A 1.6 kg servo motor hangs through a window in the side of a robot's upper arm, and this part carries it and lets it shift to tension a belt; 800 are needed a year. Taking the motor's axis as datum and the belt's pull as up, the window is 67 mm wide and runs from 45 mm below to 35 mm above, a flat recess 93 mm wide round it runs from 34.5 mm below to 36.5 mm above with 14 mm corners, and M4 threads lie 39 mm each side at 10 mm below and 20 mm above. The motor has a 60 mm square face with a 50 mm spigot 3 mm high and four M4 clearance holes on a 70 mm circle; its pulley starts 9.5 mm from that face, and the belt pulls with up to 223 N.

The plate bridges the window from side to side, so it needs width where the arm has metal: 90 x 68 mm, with 12.5 mm corners that stay clear of the recess when it slides.

The motor's screws come from behind and need threads in the plate. In 4 mm steel an M4 thread is one diameter long, which is enough; aluminium would want about 6 mm and use up more of the room below the pulley. Steel at 4 mm leaves 5.5 mm there and covers the whole 3 mm spigot.

The outline, a 50.4 mm hole for the spigot and four slots are cut by laser from S235 sheet. The slots give 1.5 mm of travel each way along the belt's pull, which matches the play in the recess. The four motor threads are then drilled and tapped in a jig, and the plate is zinc plated.

CAD program (CadQuery, mm):

```python
"""J3 motor plate."""

import cadquery as cq

CLEARANCE = {3: 3.4, 4: 4.5, 5: 5.5, 6: 6.6, 8: 9}
MOTOR_400 = {"pilot": 50, "pcd": 70, "screw": 4}
J3_PLATE, J3_PLATE_THICK, J3_PLATE_SCREWS = (-45, -33, 45, 35), 4, (39, (-10, 20))  # about the motor
SIDES = (1, -1)


def pairs(across, along):
    """Points on both sides of the second axis."""
    return [(side * across, v) for v in along for side in SIDES]


u0, v0, u1, v1 = J3_PLATE

plate = (
    cq.Workplane("XY")
    .center((u0 + u1) / 2, (v0 + v1) / 2)
    .rect(u1 - u0, v1 - v0)
    .extrude(J3_PLATE_THICK)
    .edges("|Z")
    .fillet(12.5)
)

# motor pilot
plate = (
    plate.faces(">Z")
    .workplane(origin=(0, 0, 0))
    .hole(MOTOR_400["pilot"] + 0.4)
)

# Slots that let a motor plate slide to tension its belt.
plate = (
    plate.faces(">Z")
    .workplane(origin=(0, 0, 0))
    .pushPoints(pairs(*J3_PLATE_SCREWS))
    .slot2D(3 + CLEARANCE[4], CLEARANCE[4], 90)
    .cutThruAll()
)

# motor screws
plate = (
    plate.faces(">Z")
    .workplane(origin=(0, 0, 0))
    .polarArray(MOTOR_400["pcd"] / 2, 45, 360, 4)
    .hole(MOTOR_400["screw"])
)

result = plate
```
